This link joins the shoulder and elbow of a six-axis industrial arm and lies on one side of both joints. Datum: the common plane of the two gears' output faces, and the shoulder axis. Angles count from forward toward the elbow.

- Elbow axis parallel, 400 mm away.
- Shoulder gear: 115 mm hub, 85 mm spigot 3 mm high, sixteen M5 on 100 mm.
- Elbow gear: 90 mm hub, 60 mm spigot 3 mm high, sixteen M4 on 77 mm.
- The neighbours' faces lie 15 mm behind the datum, so screws must go in from the outer side.
- Stop dogs, 10 mm wide and 28 mm long, stand 11 mm out of those faces. Shoulder: radius 81 mm, from 180° through 270° to 55°. Elbow: radius 63 mm, from −39° to 250°. The link carries their buffers and, behind the one at the shoulder's 180° end, an energy absorber 10 mm across and 35 mm long.
- A wire harness passes through both gears and along the inside. At each gear it runs in a tube that this link holds from the outer side: 46 mm flange, 30 mm pilot 8 mm long, three M3 on 38 mm.
- A steel ring 12 mm wide lies under each gear's screw heads.
- The link also carries two outer covers (four M4 at the shoulder, five at the elbow), a cable stay on two M3 9 mm apart, an M4 earth screw, and two M5 bosses for the user.
- A 6 mm ground pin, put through the link into the neighbour, sets each joint's zero. Shoulder: radius 81 mm at 103°. Elbow: radius 65 mm at 285°.
- Peak torque 433 Nm at the shoulder, 204 Nm at the elbow.
- 1,200 a year, indoors.

The link must be stiff, hollow and open to a screwdriver from outside. I cast it in A356 in a gravity die round a sand core and have it T6 treated; a billet would weigh about 24 kg.

It is a closed box 87 mm thick and 118 mm wide at the waist, with walls of about 8 mm. Taken as a plain box, the waist sees only about 5 MPa at 433 Nm, so stiffness and casting set the wall. The waist bows 25 mm forward.

Each gear bolts to a 12 mm hub wall, sunk 14 mm into the inner face. That face then clears the neighbours by 1 mm. The outer side is open over both hubs, with machined seats for covers.

The dogs run in arc grooves 12 mm wide and 11 mm deep, which leaves 1 mm under them. The shoulder groove runs on past its 180° end to hold an energy absorber. The faces are milled from 2 mm of stock, the pilots and grooves from the solid.

The model, in CadQuery:

```python
"""Upper arm.

x points forward, y outward and z to the elbow. The shoulder axis is x = z = 0, and the gears' output faces lie at y = 90.
Of the robot's joints J1 to J6, J2 is the shoulder and J3 the elbow.
"""

import math
import cadquery as cq


def polar(r, angle, centre=(0, 0)):
    return centre[0] + r * math.cos(math.radians(angle)), centre[1] + r * math.sin(math.radians(angle))


def ring(pcd, count, start=0, centre=(0, 0)):
    return [polar(pcd / 2, start + 360 * k / count, centre) for k in range(count)]


ARM_LENGTH = 400
TRAVEL = {"J2": (-100, 135), "J3": (-136, 153)}
OVERTRAVEL = 0.5  # degrees from a limit to its buffer
STOCK = 2  # on machined faces
PRINT = 22  # length of core prints
DRAFT = math.tan(math.radians(2))
SEAM = 1
RING_Y = (62, 75)
ARM_Y = RING_Y[1] + SEAM
ARM_PARTING, ARM_SEAT_Y, ARM_FACE_Y = 96, 138, 163
ARM_LEVELS = [  # y, radius at the shoulder, radius at the elbow, half width of the waist
    (ARM_Y - STOCK, 91, 73, 33), (ARM_PARTING, 92, 74, 59), (ARM_SEAT_Y, 80, 67, 57), (152, 70, 59, 53), (ARM_FACE_Y, 61, 43, 47)]
ARM_BOW = [(75, 11, 0.55, 0), (155, 23, 0.16, 0), (240, 25, 0, 0), (320, 17, 0, 0.35)]  # z, x of the middle, share of each end in the width
ARM_WALL = 8
DISH_DEEP, DISH_END, DISH_RIM = 8, 205, 2
ARM_BOSSES, ARM_BOSS_D = [(73, 250), (-23, 237)], 15
SHOULDER_COVER_R, TOP_COVER_R = 87, 73
PITCH = {3: 0.5, 4: 0.7, 5: 0.8}
CLEAR = {4: 4.5, 5: 5.5}
LEAD_IN = 0.5
SIZE_32 = (115, 100, 5, 16, 85)  # J2: hub, hub_pcd, hub_screw, hub_count, spigot
SIZE_25 = (90, 77, 4, 16, 60)  # J3
HUB_START, SPIGOT_HIGH = 22.5, 3
RING_WIDE = 12
HUB_Y = (90, 102)  # the upper arm's two hub walls
ARM_GAUGE, ARM_GAUGES = 6, {"J2": (81, 103), "J3": (65, 285)}
ARM_EARTH = (30, -8)
J2_STOP, J3_STOP = (81, 280), (63, 24)  # radius, angle
STOP_GROOVE, STOP_DEEP = 12, 11
CRUSH_D, CRUSH_LONG = 10, 35
CRUSH_SEAT = 5
DOG_LONG = 28
DOG_PLAY = 0.1
FLANGE_PILOT, FLANGE_SCREW, FLANGE_PCD = 30, 3, 38
STAY_HOLES = [(-2, 0), (-11, 0)]
ARM_STAY = (12, 68)
ARM_STAY_Y = 96
CENTRE = (0, 0)
J3_CENTRE = (0, ARM_LENGTH)
SHOULDER_COVER_SCREWS = [polar(77, 54), polar(77, 112), polar(67, 174), polar(67, -8)]
TOP_COVER_SCREWS = [polar(r, a, J3_CENTRE) for r, a in ((62, 323), (62, 251), (51, 17), (51, 107), (51, 197))]
POINT = math.tan(math.radians(20))  # a 140 degree drill's point, over its radius
RUN_OUT = 3  # pitches of plain hole under a blind thread


def side(y):
    """A workplane for sketches in x and z; it extrudes towards -y."""
    return cq.Workplane("XZ", origin=(0, y, 0))


def turned(profile, points):
    """Revolves corners (radius, y) or (radius, y, fillet) about an axis along y through each point (x, z)."""
    sketch = cq.Sketch().polygon([p[:2] for p in (*profile, profile[0])])
    for u, v, radius in (p for p in profile if len(p) == 3):
        sketch = sketch.reset().vertices(cq.NearestToPointSelector((u, v, 0))).fillet(radius)
    solid = cq.Workplane("XY").placeSketch(sketch.reset()).revolve(360, (0, 0, 0), (0, 1, 0)).val()
    return cq.Workplane("XY").newObject([solid.moved(cq.Location((x, 0, z))) for x, z in points])


def cone(d, small, large, centre):
    """A drafted boss or pin, d across at the height of its small end."""
    return turned([(0, small), (d / 2, small), (d / 2 + DRAFT * abs(large - small), large), (0, large)], [centre])


def arm_section(y, shoulder, elbow, waist, inset=0):
    """The upper arm seen from the side: a round end about each axis, and a bowed waist."""
    shoulder, elbow, waist = shoulder - inset, elbow - inset, waist - inset
    low = [polar(shoulder, a) for a in (166, 270, 362)]
    high = [polar(elbow, a, J3_CENTRE) for a in (14, 105, 196)]
    rows = [(x, z, waist + a * (shoulder - waist) + b * (elbow - waist)) for z, x, a, b in ARM_BOW]
    front = [(x + half, z) for x, z, half in rows]
    rear = [(x - half, z) for x, z, half in rows[::-1]]
    return (
        side(y)
        .moveTo(*low[0])
        .threePointArc(low[1], low[2])
        .spline([*front, high[0]], tangents=[polar(1, 362 + 90), polar(1, 14 + 90)], includeCurrent=True)
        .threePointArc(high[1], high[2])
        .spline([*rear, low[0]], tangents=[polar(1, 196 + 90), polar(1, 166 + 90)], includeCurrent=True)
        .wire()
        .val()
    )


def loft(sections, ruled=False):
    return cq.Workplane(obj=cq.Solid.makeLoft(sections, ruled))


def arm_dish(grow=0):
    """The scoop in the arm's outer face, deepest at the shoulder."""
    face = ARM_LEVELS[-1][1:]

    def floor(z):
        return ARM_FACE_Y - grow - DISH_DEEP * (1 - z / DISH_END)

    room = (
        cq.Workplane("YZ")
        .polyline([(floor(-100), -100), (floor(450), 450), (200, 450), (200, -100)])
        .close()
        .extrude(150, both=True)
    )
    return loft([arm_section(ARM_FACE_Y + rise, *face, DISH_RIM - rise - 1.4 * grow) for rise in (-14 - grow, 1)]).intersect(room)


def arm_crown(wall=0):
    """The arm outside the covers' seat, or with a wall the room under it."""
    seat, middle, face = ARM_LEVELS[2:]
    return loft([
        arm_section(*seat, 1.1 * wall),
        arm_section(middle[0] - wall / 2, *middle[1:], 0.9 * wall),
        arm_section(face[0] - wall, *face[1:], 0.55 * wall),
    ]).cut(arm_dish(wall))


def arm_skin():
    skin = loft([arm_section(*row) for row in ARM_LEVELS[:3]], ruled=True).union(arm_crown())
    for boss in ARM_BOSSES:
        skin = skin.union(cone(ARM_BOSS_D - 2, ARM_FACE_Y + STOCK, ARM_SEAT_Y + 2, boss))
    return skin


def bore(points, d, start, end):
    """Plain round cuts from one y to a higher one."""
    return side(start).pushPoints(points).circle(d / 2).extrude(start - end)


def tap(points, d, at, depth):
    """Threaded holes that go down from y = at."""
    r, pilot = d / 2, (d - PITCH[d]) / 2
    floor = at - depth - RUN_OUT * PITCH[d]
    return turned([(0, at), (r, at), (r, at - depth), (pilot, at - depth), (pilot, floor), (0, floor - pilot * POINT)], points)


def ream(point, d, at, depth):
    """A reamed hole that goes up from y = at."""
    r, end = d / 2, at + depth
    return turned([(0, at), (r, at), (r, end), (r - 0.1, end), (r - 0.1, end + 1), (0, end + 1 + (r - 0.1) * POINT)], [point])


def seat(centre, d, start, end):
    """A pilot bore with a lead-in at its start."""
    r = d / 2
    return turned([(0, start), (r + LEAD_IN, start), (r, start + LEAD_IN), (r, end), (0, end)], [centre])


def bearing_of(point, centre=CENTRE):
    return math.degrees(math.atan2(point[1] - centre[1], point[0] - centre[0]))


def groove(a, b, wide, start, end):
    """A round-ended groove from one point to another."""
    middle = ((a[0] + b[0]) / 2, (a[1] + b[1]) / 2)
    return side(start).pushPoints([middle]).slot2D(math.dist(a, b) + wide, wide, bearing_of(b, a)).extrude(start - end)


def arc_groove(radius, ends, centre, wide, start, end):
    """A round-ended groove along an arc."""
    first, last = ends
    middle = (first + last) / 2
    inner, outer = radius - wide / 2, radius + wide / 2
    return (
        side(start)
        .moveTo(*polar(inner, first, centre))
        .threePointArc(polar(inner, middle, centre), polar(inner, last, centre))
        .threePointArc(polar(wide / 2, last + 90, polar(radius, last, centre)), polar(outer, last, centre))
        .threePointArc(polar(outer, middle, centre), polar(outer, first, centre))
        .threePointArc(polar(wide / 2, first - 90, polar(radius, first, centre)), polar(inner, first, centre))
        .close()
        .extrude(start - end)
    )


def shifted(points, by):
    return [(u + by[0], v + by[1]) for u, v in points]


def buffer_angles(stop, swing):
    radius, angle = stop
    beyond = OVERTRAVEL + math.degrees((DOG_LONG + STOP_GROOVE) / 2 / radius)
    return angle + swing[0] - beyond, angle + swing[1] + beyond


def spanned(stop, length):
    return math.degrees(math.asin(length / stop[0]))


J2_BUFFERS, J3_BUFFERS = buffer_angles(J2_STOP, TRAVEL["J2"]), buffer_angles(J3_STOP, (90 - TRAVEL["J3"][1], 90 - TRAVEL["J3"][0]))
# The bearing of the crush cup's middle; it lies along the groove's inner wall, with its head on the buffer.
CRUSH_ANGLE = J2_BUFFERS[0] - spanned(J2_STOP, (CRUSH_LONG + STOP_GROOVE) / 2)
GROOVE_END = CRUSH_ANGLE - spanned(J2_STOP, (CRUSH_LONG - STOP_GROOVE) / 2 - LEAD_IN)


def crush_point(along, out=0):
    r = J2_STOP[0] + (CRUSH_D - STOP_GROOVE) / 2 + DOG_PLAY
    return polar(along, CRUSH_ANGLE - 90, polar(r + out, CRUSH_ANGLE))


def crush_seat():
    """A cut across the groove's end gives the cup's rim a flat to stand on."""
    ends = [crush_point((CRUSH_LONG - CRUSH_SEAT) / 2, s * (CRUSH_D / 2 - 0.4)) for s in (-1, 1)]
    return groove(*ends, CRUSH_SEAT, ARM_Y, ARM_Y + STOP_DEEP)


def cut_hub(body, name, gear, centre, stop, ends):
    """The upper arm's seats for a gear's hub and a cable tube, its gauge hole, and the groove that its stop dog runs in."""
    hub, hub_pcd, hub_screw, hub_count, spigot = gear
    floor = HUB_Y[0] + SPIGOT_HIGH + 0.5
    return (
        body
        .cut(bore([centre], hub + 3, ARM_Y, HUB_Y[0]))
        .cut(seat(centre, spigot, HUB_Y[0], floor))
        .cut(seat(centre, FLANGE_PILOT, floor, HUB_Y[1] + STOCK + 1))
        .cut(arc_groove(stop[0], ends, centre, STOP_GROOVE, ARM_Y, ARM_Y + STOP_DEEP))
        .cut(ream(polar(*ARM_GAUGES[name], centre), ARM_GAUGE, ARM_Y, STOP_DEEP + 7))
        .cut(bore([centre], hub_pcd + RING_WIDE + 1, HUB_Y[1], HUB_Y[1] + STOCK))
        .cut(bore(ring(hub_pcd, hub_count, HUB_START, centre), CLEAR[hub_screw], *HUB_Y))
        .cut(tap(ring(FLANGE_PCD, 3, 60, centre), FLANGE_SCREW, HUB_Y[1], HUB_Y[1] - floor + 1))
    )


def lug(at, toward, wide, y, length):
    """A screw lug to leave in a core: from a point into the nearest wall."""
    return groove(at, polar(30, toward, at), wide, y, y + length)


ARM_HUBS = [(SIZE_32, CENTRE, SHOULDER_COVER_R, J2_STOP), (SIZE_25, J3_CENTRE, TOP_COVER_R, J3_STOP)]


def arm_blank():
    blank = arm_skin()
    for gear, centre, cover, _ in ARM_HUBS:
        blank = blank.cut(cone(2 * (cover - STOCK - 1), ARM_SEAT_Y + STOCK, ARM_FACE_Y + 5, centre))
        blank = blank.cut(cone(gear[0] - 3, HUB_Y[0] - STOCK, ARM_Y - 5, centre))
    return blank


def arm_core():
    inner, parting, top = ARM_LEVELS[:3]
    floor = (ARM_Y + 9, *((a + b) / 2 for a, b in zip(inner[1:3], parting[1:3])), inner[3] + 9)
    rows = (floor, (parting[0] + 3, *parting[1:]), top)
    core = loft([arm_section(*row, 1.1 * ARM_WALL) for row in rows], ruled=True).union(arm_crown(ARM_WALL))
    for gear, centre, cover, stop in ARM_HUBS:
        core = core.union(cone(cover - 6, ARM_FACE_Y + PRINT, ARM_SEAT_Y, centre))
        boss, pad, rim, behind = gear[0] / 2 + 6, gear[1] / 2 + 5.5, stop[0] + STOP_GROOVE, ARM_Y + STOP_DEEP + 5
        core = core.cut(turned(
            [(0, ARM_Y), (rim + 2, ARM_Y), (rim, behind, 3), (boss + 1, behind), (boss, HUB_Y[1] - 3, 3),
             (pad, HUB_Y[1] - 1), (pad, HUB_Y[1] + STOCK), (0, HUB_Y[1] + STOCK)], [centre]))
    for screws, centre in ((SHOULDER_COVER_SCREWS, CENTRE), (TOP_COVER_SCREWS, J3_CENTRE)):
        for p, toward in zip(screws, [0, 180, *(bearing_of(p, centre) for p in screws[2:])]):
            core = core.cut(lug(p, toward, 10, ARM_SEAT_Y - 15, 45))
    stay = (
        cq.Workplane("XZ", origin=(ARM_STAY[0] - 4, ARM_Y, ARM_STAY[1]))
        .rect(30, 12)
        .extrude(-(ARM_STAY_Y + STOCK - ARM_Y))
        .edges("|Y")
        .fillet(5)
    )
    core = core.cut(stay)
    for boss, toward in zip(ARM_BOSSES, (0, 180)):
        core = core.cut(lug(boss, toward, 12, ARM_FACE_Y - 14, 20))
    return core


piece = arm_blank().cut(arm_core())

# inner face and cover seats
piece = (
    piece
    .cut(cq.Workplane("XZ", origin=(0, ARM_Y, 191)).rect(2 * 95, 2 * 283).extrude(STOCK))
    .cut(bore([CENTRE], 2 * SHOULDER_COVER_R, ARM_SEAT_Y, ARM_SEAT_Y + 27))
    .cut(bore([J3_CENTRE], 2 * TOP_COVER_R, ARM_SEAT_Y, ARM_SEAT_Y + 27))
)

# hubs
piece = cut_hub(piece, "J2", SIZE_32, CENTRE, J2_STOP, (GROOVE_END, J2_BUFFERS[1]))
piece = piece.cut(crush_seat())
piece = cut_hub(piece, "J3", SIZE_25, J3_CENTRE, J3_STOP, J3_BUFFERS)

# cover screws, cable stay, earth and user bosses
piece = (
    piece
    .cut(tap(SHOULDER_COVER_SCREWS + TOP_COVER_SCREWS, 4, ARM_SEAT_Y, 9))
    .cut(groove(*shifted([(-14, 0), (6, 0)], ARM_STAY), 16, ARM_STAY_Y, ARM_STAY_Y + 8))
    .cut(tap(shifted(STAY_HOLES, ARM_STAY), 3, ARM_STAY_Y, 6))
    .cut(tap([ARM_EARTH], 4, HUB_Y[1], 10.5))
    .cut(bore(ARM_BOSSES, 20, ARM_FACE_Y, ARM_FACE_Y + STOCK))
    .cut(tap(ARM_BOSSES, 5, ARM_FACE_Y, 7.5))
)

result = piece
```
